The hub of a truck's hand wheel has a flat plastic face with three keypads, and wants a coloured emblem frame between them. From the hub's centre, two upright keypads begin 36 to the left and right, and a level one begins 56 above. Below, the flat face ends at about 89. The frame must leave the middle of the hub visible, stay put under rubbing thumbs, and carry no load. Annual quantity: 1,200.

This is decoration, so it should cost next to nothing. A flat frame cut from red ABS sheet on a steel-rule die needs no mould and no paint, since the colour goes right through. It is glued down.

The outline is a shield about 71 wide and 127 high. It narrows upward, so it passes the side keypads, and stops at 48, which leaves 8 to the upper one. Its point ends near 79 below the centre, still on the flat.

The band is 6 wide, enough to hold glue, and 2 thick. All corners are rounded, 8 to 14 outside, so thumbs don't catch on them and the die's rule can be bent to shape.

CAD program (CadQuery, mm):

```python
"""Hub trim."""

import cadquery as cq

TRIM_T = 2
TRIM_W = 6
SHIELD = [(0, -82, 8), (36, -48, 14), (28, 48, 8), (-28, 48, 8), (-36, -48, 14)]

part = cq.Workplane("XY").polyline([(x, y) for x, y, r in SHIELD]).close().extrude(TRIM_T)
for x, y, r in SHIELD:
    part = part.edges(cq.selectors.NearestToPointSelector((x, y, TRIM_T / 2))).fillet(r)

result = part.faces(">Z").edges().toPending().offset2D(-TRIM_W).cutBlind(-TRIM_T)
```
